Design the removable top shell of a rescue drone, 20 a year. The whole aircraft is carried by it in one hand: 235 N upward near x = −45. Datum: top face of the frame plate, on the centre line, x forward, z up, mm. The plate has keyholes for M3 shoulder studs at (−100,±44) and (21,±78), opening 7 mm forward, and M3 screw holes at (133,±89). A lower shell ends at z = −28.1; ahead of x = 118 it reaches out only to y = ±130, and the top shell goes down beside it. A tail fairing starts at x = −160, with 7 mm pegs 4 long at y ±27, z −8.5, round a 30 mm tube on the centre line at z = −19.5. Two 30 mm arms at that height swing 120° outward about (72,±107), from 4.3° off straight back. A removable nose begins at x = 133 to 146, and lies under a seam that rises from z = 20.5 at x = 133 to z = 29.5 at x = 240. An aerial's 13 mm foot seats at (−10,88,37.5), and its connector, 9 x 4 mm in section, passes through the shell there. Underneath, a case 126 x 133, centred at x = −17, reaches z = 38. It flies in rain.

Twenty shells a year won't pay for a mould, and a grip joined to a thin skin is easiest made in one, so I sinter it in PA12 and paint it. The skin is 1.2 mm. The handle is a solid bar over a tunnel about 98 mm long and up to 25 mm high: enough for four fingers, tight in thick gloves.

Between studs at x = −100 and 21, the pull of 235 N puts 64 N on each rear one. Two cross ribs, 2 mm thick, lead it from the handle's ends to the stud bosses. These are 9 mm across and take brass M3 inserts, which hold the studs.

The side slots leave 1 mm round each swinging arm. Once the arms are out, though, the slots stand open behind them, 32 mm high, and rain can blow in: the shell doesn't keep the inside dry. Before the aircraft flies in rain, every circuit board under it that has no splash-proof case therefore needs a waterproof coating. I ask this of the boards' designer: 0.1 mm of silicone varnish on both sides, with the contacts masked, and silicone grease in the sockets. Behind the nose seam a second skin reaches 2.6 mm in under the nose's edge and keeps rain out. The aerial's foot drops into a round seat with a hole large enough to pass its connector.

The model, in CadQuery:

```python
"""Canopy. Here z = 0 lies 173.5 below the brief's datum, so the frame plate's top face is at z = 173.5; x and y are the brief's."""

import math
import cadquery as cq

TUBE_Z = 154  # height of the arms and the tail spar
TAIL_X = -386  # axis of the tail rotors
PIVOT_X, PIVOT_Y = 72, 107  # fold pivots
ARM_TOE = 4.3  # a folded arm points this far outward
FOLD = 120  # from folded to flight
FOLD_STOPS = (-0.5, FOLD + 1)  # an arm can swing this little past both ends before it meets its stops
TUBE_D = 30
GAP = 35  # between two plates, in the frame and in the pods
PLATE_T = 2
DECK_Z = TUBE_Z + GAP / 2
TOP_Z = DECK_Z + PLATE_T
HULL = [
    [(-394, 0, 185), (-401, 0, 185), (-413, 0, 185), (-421, 0, 180), (-423, 0, 166), (-424, 0, 151), (-422, 0, 123), (-412, 0, 117), (-394, 0, 117)],
    [(-391, 0, 185), (-399, 6, 185), (-412, 11, 185), (-421, 17, 180), (-423, 19, 166), (-424, 19, 151), (-422, 18, 123), (-410, 10, 117), (-391, 0, 117)],
    [(-384, 0, 185), (-390, 11, 185), (-398, 23, 184), (-401, 33, 179), (-402, 35, 166), (-402, 35, 151), (-401, 34, 123), (-396, 20, 117), (-384, 0, 117)],
    [(-366, 0, 184), (-366, 11, 184), (-366, 21, 182), (-366, 29, 177), (-366, 33, 166), (-366, 34, 153), (-366, 31, 128), (-366, 18, 119), (-366, 0, 119)],
    [(-332, 0, 176), (-332, 6, 175), (-332, 12, 172), (-332, 18, 168), (-332, 21, 161), (-332, 23, 154), (-332, 19, 136), (-332, 11, 131), (-332, 0, 130)],
    [(-288, 0, 172), (-288, 5, 172), (-288, 11, 170), (-288, 17, 167), (-288, 18, 160), (-288, 18, 153), (-288, 16, 138), (-288, 8, 136), (-288, 0, 135)],
    [(-235, 0, 174), (-235, 5, 174), (-235, 11, 172), (-235, 17, 170), (-235, 19, 162), (-235, 19, 154), (-235, 17, 137), (-235, 9, 135), (-235, 0, 135)],
    [(-185, 0, 181), (-185, 7, 180), (-185, 14, 178), (-185, 24, 175), (-185, 28, 166), (-185, 30, 157), (-185, 28, 134), (-185, 15, 127), (-185, 0, 127)],
    [(-146, 0, 202), (-145, 10, 198), (-145, 21, 191), (-145, 40, 184), (-145, 47, 174), (-145, 54, 164), (-145, 48, 130), (-145, 30, 110), (-145, 0, 108)],
    [(-103, 0, 249), (-103, 13, 244), (-103, 30, 220), (-103, 70, 197), (-103, 81, 184), (-103, 92, 169), (-103, 76, 133), (-103, 55, 103), (-103, 0, 102)],
    [(-55, 0, 264), (-55, 14, 261), (-55, 36, 236), (-55, 102, 214), (-55, 117, 193), (-55, 131, 169), (-50, 104, 135), (-55, 70, 103), (-55, 0, 102)],
    [(-10, 0, 264), (-10, 12, 260), (-10, 34, 243), (-10, 114, 220), (-10, 143, 196), (-10, 170, 170), (-10, 153, 131), (-10, 87, 103), (-10, 0, 102)],
    [(45, 0, 257), (45, 10, 255), (45, 31, 243), (45, 118, 223), (45, 143, 195), (45, 169, 170), (45, 154, 131), (45, 92, 103), (45, 0, 102)],
    [(92, 0, 244), (92, 7, 242), (92, 24, 232), (92, 107, 206), (95, 136, 181), (99, 168, 163), (97, 166, 128), (91, 94, 103), (89, 0, 102)],
    [(121, 0, 236), (121, 6, 235), (122, 20, 227), (123, 105, 197), (131, 127, 181), (146, 162, 160), (134, 151, 130), (117, 88, 103), (109, 0, 102)],
    [(141, 0, 229), (142, 5, 227), (142, 17, 222), (138, 99, 197), (145, 110, 181), (161, 135, 152), (154, 126, 120), (134, 70, 107), (121, 0, 104)],
    [(160, 0, 223), (161, 5, 220), (163, 12, 217), (168, 61, 199), (166, 63, 185), (180, 72, 153), (175, 67, 129), (149, 41, 112), (130, 0, 107)],
    [(174, 0, 219), (177, 3, 218), (184, 5, 215), (200, 18, 206), (193, 19, 189), (209, 23, 160), (204, 20, 147), (161, 13, 124), (137, 0, 111)],
    [(179, 0, 218), (183, 0, 217), (189, 0, 214), (202, 0, 206), (196, 0, 188), (215, 0, 160), (209, 0, 146), (164, 0, 125), (142, 0, 114)],
]
HULL_BLENDS = (99, 6, 99, 7, 99, 8, 8, 99, 99)  # how far the rounding of each line reaches
WALL = 1.2
PLAY = 0.4  # of a printed hole or pocket over what it takes
PARTING_Z = 146
CHIN = [(118, 200), (118, 130), (147, 130), (147, 92), (168, 78), (168, 44), (180, 32)]  # half outline of the belly ahead of the arms: it lies under the nose
JOINT_X = -160  # joint between body and tail, which the printer's room needs: bonded below, pegged above
SLOT_CLEAR = 1  # round an arm in the slot of the flank
GRIP = {
    0: [(-100, 220), (-87, 232), (-58, 244), (-22, 247), (-2, 246), (-15, 232), (-42, 222), (-76, 217)],
    20: [(-109, 218), (-90, 234), (-56, 246), (-20, 250), (5, 250), (-12, 234), (-42, 223), (-80, 216)],
    38: [(-100, 222), (-88, 244), (-56, 256), (-20, 260), (3, 254), (-10, 238), (-43, 226), (-77, 219)],
    56: [(-80, 234), (-76, 246), (-56, 258), (-28, 260), (-12, 255), (-20, 244), (-44, 235), (-66, 231)],
}
GRIP_YS = sorted({side * y for y in GRIP for side in (-1, 1)})
GRIP_WALL = [(6, -1), (2, -3), (1, -3), (0, -3), (-6, -4)]  # from the hole's floor to the trough's underside
CANOPY_STUDS = [(x, side * y) for x, y in ((-100, 44), (21, 78)) for side in (-1, 1)]
THUMB_SCREWS = [(133, -89), (133, 89)]
BULKHEAD_T, BULKHEAD_ZS = 2, (192, 216)  # ribs that carry the handle's ends to the studs
JOINT_PEGS = [(side * 27, z) for z in (133, 165) for side in (-1, 1)]  # y, z
PEG_L = 4
JOINT_PEG_D = 7
INSERT_D, INSERT_L = 4, 4  # brass heat-set insert M3
MAST_AT = (-10, 88)
MAST_LEAD_R = 5
FOOT_D, FOOT_SEAT_Z = 13, 211  # the mast stands in a plug, whose hole lets the antenna's connector through
PUCK_TURN = 33
LID_SEAM = [(240, 203), (133, 194), (146, 168), (146, 90)]  # x, z: in the crease under the brow, and down the ridges of the cheeks
LID_GAP, LID_LIP = 0.4, 3  # a lip of the canopy lies behind that seam and keeps rain out
SIDES = (-1, 1)  # right, left


def polar(radius, degrees):
    return radius * math.cos(math.radians(degrees)), radius * math.sin(math.radians(degrees))


def pivot(side, swing=0):
    """A fold pivot on the floor, with x along its arm."""
    return cq.Location((PIVOT_X, side * PIVOT_Y, 0), (0, 0, 1), 180 - side * (ARM_TOE + swing))


def on_plan(place, x, y=0):
    return (place * cq.Location((x, y, 0))).toTuple()[0][:2]


CANOPY_BOSSES = CANOPY_STUDS + THUMB_SCREWS


def both_sides(half):
    return half + [(x, -y) for x, y in reversed(half)]


def rod(d, start, end):
    way = cq.Vector(*end) - cq.Vector(*start)
    plane = cq.Plane(origin=start, xDir=way.cross(cq.Vector(1, 2, 3)), normal=way)
    return cq.Solid.makeCylinder(d / 2, way.Length).moved(cq.Location(plane))


def pillars(d, places, z0, z1):
    return [rod(d, (x, y, z0), (x, y, z1)) for x, y in places]


def brick(x0, x1, y0, y1, z0, z1):
    return cq.Solid.makeBox(x1 - x0, y1 - y0, z1 - z0, cq.Vector(x0, y0, z0))


def prism(points, z0, z1):
    return cq.Workplane("XY", origin=(0, 0, z0)).polyline(points).close().extrude(z1 - z0).val()


def flip(p):
    return cq.Vector(p.x, -p.y, p.z)


def faired(points, steps):
    """Points on the cubic B-spline of a polygon that starts and ends on the plane of symmetry."""
    p, out = [flip(points[1]), *points, flip(points[-2]), points[-1]], []
    for k in range((len(points) - 1) * steps + 1):
        i, t = k // steps, k % steps / steps
        out.append((p[i] * (1 - t) ** 3 + p[i + 1] * (3 * t**3 - 6 * t * t + 4) + p[i + 2] * (3 * t * (1 + t - t * t) + 1) + p[i + 3] * t**3) * (1 / 6))
    return out


def lines_plan(stations, blends, steps):
    """The control polygons of the left half's sections, with so many steps from station to station."""
    rows = []
    for station in stations:
        points = [cq.Vector(*p) for p in station]
        row = points[:1]
        for a, b, reach_a, reach_b in zip(points, points[1:], blends, blends[1:]):
            span = (b - a).Length
            row += [a + (b - a) * min(reach_a / span, 1 / 3), b + (a - b) * min(reach_b / span, 1 / 3), b]
        rows.append(row)
    return [list(row) for row in zip(*(faired(line, steps) for line in zip(*rows)))]


def normal(net, i, j):
    last, end = len(net) - 1, len(net[0]) - 1

    def at(a, b):
        p = net[last - abs(last - abs(a))][end - abs(end - abs(b))]
        return p if 0 <= a <= last and 0 <= b <= end else flip(p)

    if i in (0, last) and j in (0, end):
        return (normal(net, abs(i - 1), j) + normal(net, i, abs(j - 1))).normalized()
    return (at(i + 1, j) - at(i - 1, j)).normalized().cross((at(i, j + 1) - at(i, j - 1)).normalized()).normalized()


def flank(net, inset=0):
    """The left half of a skin, lofted through its sections; with an inset, its inner face."""
    sections = []
    for i, row in enumerate(net):
        p = [q - normal(net, i, j) * inset for j, q in enumerate(row)]
        p = [flip(p[1]), *p, flip(p[-2])]
        points = [(a + b * 4 + c) * (1 / 6) for a, b, c in zip(p, p[1:], p[2:])]
        # the first and last sections lie flat in the plane of symmetry: a trace of slope keeps their end tangents from vanishing
        tangents = [
            (p[2] - p[0]) * 0.5 + (points[1] - points[0]) * 1e-6,
            (p[-1] - p[-3]) * 0.5 + (points[-1] - points[-2]) * 1e-6,
        ]
        edge = cq.Edge.makeSpline(points, tangents=tangents, parameters=list(range(len(points))), scale=False, tol=1e-9)
        sections.append(cq.Wire.assembleEdges([edge]))
    return next(face for face in cq.Solid.makeLoft(sections).Faces() if face.geomType() == "BSPLINE")


def skin(net, inset=0):
    half = flank(net, inset)
    return cq.Solid.makeSolid(cq.Shell.makeShell([half, half.mirror("XZ")]))


def hand_hole():
    """The tunnel under the handle."""
    rings = [[cq.Vector(x, y, z) for x, z in GRIP[abs(y)]] for y in GRIP_YS]
    return cq.Solid.makeLoft([cq.Wire.assembleEdges([cq.Edge.makeSpline(ring, periodic=True, parameters=list(range(len(ring) + 1)))]) for ring in rings])


def hand_hole_wall():
    """The trough round that tunnel, and the solid bar above it."""
    sections = []
    for y in GRIP_YS:
        ring = GRIP[abs(y)]
        floor = [cq.Vector(x + dx, y * 1.08, z + dz) for (x, z), (dx, dz) in zip(ring[4:] + ring[:1], GRIP_WALL)]
        rim = [floor[-1], cq.Vector(floor[-1].x - 2, floor[-1].y, 280), cq.Vector(floor[0].x + 2, floor[0].y, 280), floor[0]]
        sections.append(cq.Wire.assembleEdges([cq.Edge.makeSpline(floor, parameters=list(range(len(floor)))), *cq.Wire.makePolygon(rim).Edges()]))
    return cq.Solid.makeLoft(sections)


def lid_outline(margin, low=90):
    """All that lies ahead of the lid's seam, by that margin."""
    points = LID_SEAM[:-1] + [(LID_SEAM[-1][0], low), (LID_SEAM[0][0], low)]
    outline = cq.Workplane("XZ", origin=(0, 200, 0)).polyline(points).close()
    if margin:
        outline = outline.offset2D(-margin, "intersection")
    return outline.extrude(400).val()


def arm_sweep(side):
    """The room in which an arm swings: the slot in the flank."""
    r = TUBE_D / 2 + SLOT_CLEAR
    folded, flying = (pivot(side, swing) for swing in FOLD_STOPS)
    points = [on_plan(folded, 0, side * r), on_plan(folded, 200, side * r), on_plan(pivot(side, FOLD / 2), 260), on_plan(flying, 200, -side * r), on_plan(flying, 0, -side * r)]
    return prism(points, TUBE_Z - r, TUBE_Z + r)


MAST_LEAD = [on_plan(cq.Location((*MAST_AT, 0)), *polar(MAST_LEAD_R, PUCK_TURN))]

HULL_NET = lines_plan(HULL, HULL_BLENDS, 3)
SKINS = {inset: skin(HULL_NET, inset) for inset in (0, WALL / 2, WALL, WALL + LID_GAP, 2 * WALL + LID_GAP)}


def hull(inset=0):
    return SKINS[inset]


def shell_section(box, solid):
    """The part of the hull in a box, hollow but for the bosses and ribs that are listed."""
    return hull().intersect(box).cut(hull(WALL).cut(*solid))


def belly_room():
    return prism(both_sides([(JOINT_X, 200), *CHIN]), 90, PARTING_Z)


def joint_flange():
    return brick(JOINT_X - 2, JOINT_X + 2, -60, 60, 90, 220)


def spar_way():
    """Room for the tail spar."""
    return rod(TUBE_D + PLAY, (TAIL_X, 0, TUBE_Z), (JOINT_X + 5, 0, TUBE_Z))


def spar_entry():
    """Lets the upper flanges come down over the spar."""
    return brick(JOINT_X - 3, JOINT_X + 3, -TUBE_D / 2 - 0.3, TUBE_D / 2 + 0.3, PARTING_Z - 1, TUBE_Z)


def joint_pegs(upper, play=0):
    return [rod(JOINT_PEG_D + play, (JOINT_X - 1, y, z), (JOINT_X + PEG_L, y, z)) for y, z in JOINT_PEGS if (z > PARTING_Z) == upper]


def rain_lip():
    """A second skin behind the lid's seam, which reaches in under the lid's edge."""
    band = lid_outline(-LID_LIP, PARTING_Z).cut(lid_outline(LID_LIP, 90))
    inner = hull(WALL + LID_GAP).intersect(band)
    outer = hull(WALL / 2).intersect(band.cut(lid_outline(0)))
    return inner.fuse(outer).cut(hull(2 * WALL + LID_GAP))


bosses = pillars(9, CANOPY_STUDS, TOP_Z, 280) + pillars(FOOT_D + 4, [MAST_AT], FOOT_SEAT_Z - 1.5, 280)
ribs = [brick(x - BULKHEAD_T / 2, x + BULKHEAD_T / 2, -y, y, z, 280) for (x, y), z in zip(CANOPY_STUDS[1::2], BULKHEAD_ZS)]

room = brick(JOINT_X, 230, -200, 200, 90, 300).cut(belly_room()).cut(lid_outline(0))
canopy = shell_section(room, [hand_hole_wall(), joint_flange(), *bosses, *ribs])
canopy = canopy.fuse(rain_lip(), *(boss.intersect(hull(WALL / 2)) for boss in pillars(9, THUMB_SCREWS, TOP_Z, 280)))
canopy = canopy.cut(hand_hole())
canopy = canopy.cut(*(arm_sweep(side) for side in SIDES), spar_way(), spar_entry())
canopy = canopy.cut(*pillars(INSERT_D, CANOPY_BOSSES, TOP_Z - 1, TOP_Z + INSERT_L + 1.5), *joint_pegs(True, PLAY))
canopy = canopy.cut(
    *pillars(FOOT_D + PLAY, [MAST_AT], FOOT_SEAT_Z, 280),
    *pillars(FOOT_D - 2, [MAST_AT], 200, 280),
    *pillars(3.6, MAST_LEAD, 200, FOOT_SEAT_Z + 1),
)

result = cq.Workplane(obj=canopy)
```
